- Removable cover over the electrics bay of a wafer prober, opened for service by one person with a key. 120 a year.
- Datum: middle of the lower edge, on the outer face.
- It stands on two pins, 300 mm each side, 11.5 mm behind the outer face. Their 4.8 mm shanks enter the lower edge; their 11 mm collars lie under it.
- A second panel of 6 kg stands above on two 4 mm pins at the same spacing and depth, 540 mm up.
- Two quarter-turn locks, 19 mm barrels with flats 16 mm apart, sit 245 mm each side, 441 mm up.
- Two snap-in flush pulls with 100 x 34 mm bodies sit 245 mm each side, 345 mm up.
- The frame's face is 20 mm behind the outer face. The front panel ends 478 mm ahead of the middle; the cabinet ends 477 mm behind it.
- Fans draw in about 90 m³/h here, which 300 W warm by 10 K. Parts at 230 V lie behind, so fingers must stay out.
- An earth wire from the cabinet's terminals plugs onto a 6.3 mm tab, welded inside the panel 420 mm ahead of the middle and 70 mm up.

This is a large flat cover with many openings, and 120 a year would not repay press tools. I laser cut it from 1.5 mm DC01, fold it and powder coat it.

- **Folded edges:** all four edges turn in by 17 mm. They stiffen the 954 x 540 mm face and give the pins their seats. The collars reach 11.5 + 5.5 = 17 mm, so they are fully backed, and 3 mm remains to the frame.
- **Pin holes:** 5 mm in the lower fold for this panel's own pins, 4.5 mm in the upper fold for those of the panel above.
- **Air slots:** two fields of six slots, 204 x 8 mm, open about 0.019 m². At 0.025 m³/s the air enters at 1.3 m/s. A 12 mm finger does not pass an 8 mm slot.
- **Lock holes:** 19.2 mm round with flats 16.2 mm apart, so the barrels cannot turn with the key.
- **Earth:** a loose live wire could touch the panel, and its coating insulates it from the frame. The earth tab is welded on before coating, and its blade is masked.

The panel weighs about 6.3 kg, which one person can lift off.

The model, in CadQuery:

```python
"""Lower side panel. x runs to the front, y up from the floor and z outward from the outer face; the lower edge lies at y = 80."""

import math

import cadquery as cq

DEPTH = 970
SKIN = 1.5  # sheet of panels
FRONT_PAN, SIDE_PAN = 15, 17  # depth of the folded panels
SKIRT_Z = 80
SIDE_SPLIT_Z = 620
SIDE_LENGTH = DEPTH - FRONT_PAN - 1
PULL_W, PULL_H, PULL_RIM = 108, 42, 4
LOWER_LOCK = (245, 521)
SIDE_PULL = (245, 425)
VENT_OFFSET, VENT_Z, VENT_LENGTH, VENT_W, VENT_PITCH, VENT_COUNT = 178, 250, 204, 8, 22, 6
PIN_WELD_HOLE = 5
PIN_X, PIN_DEPTH = 300, 11.5

BEND = 2 * SKIN  # outside radius of the folds
RELIEF = 0.5
HEIGHT = SIDE_SPLIT_Z - SKIRT_Z
MIDDLE = (SKIRT_Z + SIDE_SPLIT_Z) / 2


def both_sides(point):
    return [(-point[0], point[1]), (point[0], point[1])]


def flanges(plane, origin, length):
    """Two opposite folded edges, square toward -z, their ends relieved."""
    diagonal = math.sqrt(0.5)
    outer = -BEND + BEND * diagonal
    inner = -BEND + SKIN * diagonal
    flange = (
        cq.Workplane(plane, origin=origin)
        .moveTo(-BEND, 0)
        .threePointArc((outer, outer), (0, -BEND))
        .lineTo(0, -SIDE_PAN)
        .lineTo(-SKIN, -SIDE_PAN)
        .lineTo(-SKIN, -BEND)
        .threePointArc((inner, inner), (-BEND, -SKIN))
        .close()
        .extrude(length / 2 - BEND - RELIEF, both=True)
    )
    return flange, flange.rotate((0, MIDDLE, 0), (0, MIDDLE, 1), 180)


# A rectangular sheet under z = 0 with all four edges folded
result = (
    cq.Workplane("XY", origin=(0, MIDDLE, 0))
    .rect(SIDE_LENGTH - 2 * BEND, HEIGHT - 2 * BEND)
    .extrude(-SKIN)
)
for flange in (
    *flanges("YZ", (0, SIDE_SPLIT_Z, 0), SIDE_LENGTH),
    *flanges("XZ", (SIDE_LENGTH / 2, MIDDLE, 0), HEIGHT),
):
    result = result.union(flange)

# Two cam locks
locks = (
    cq.Workplane("XY")
    .pushPoints(both_sides(LOWER_LOCK))
    .circle(9.6)
    .extrude(-SKIN)
    .intersect(cq.Workplane("XY").pushPoints(both_sides(LOWER_LOCK)).rect(16.2, 20).extrude(-SKIN))
)
result = result.cut(locks)

# Pin holes in the lower and upper edges
for d, z in [(PIN_WELD_HOLE, SKIRT_Z), (4.5, SIDE_SPLIT_Z)]:
    pins = (
        cq.Workplane("XZ", origin=(0, z, 0))
        .pushPoints(both_sides((PIN_X, -PIN_DEPTH)))
        .circle(d / 2)
        .extrude(SKIN, both=True)
    )
    result = result.cut(pins)

# Fields of six air slots
slots = [
    (x, VENT_Z + (i - (VENT_COUNT - 1) / 2) * VENT_PITCH)
    for x in (-VENT_OFFSET, VENT_OFFSET)
    for i in range(VENT_COUNT)
]
vents = cq.Workplane("XY").pushPoints(slots).slot2D(VENT_LENGTH, VENT_W).extrude(-SKIN)
result = result.cut(vents)

# Cut-outs for the pulls
pulls = (
    cq.Workplane("XY", origin=(0, 0, 1))
    .pushPoints(both_sides(SIDE_PULL))
    .rect(PULL_W - 2 * PULL_RIM + 0.2, PULL_H - 2 * PULL_RIM + 0.2)
    .extrude(-5)
    .edges("|Z")
    .fillet(2)
)
result = result.cut(pulls)
```
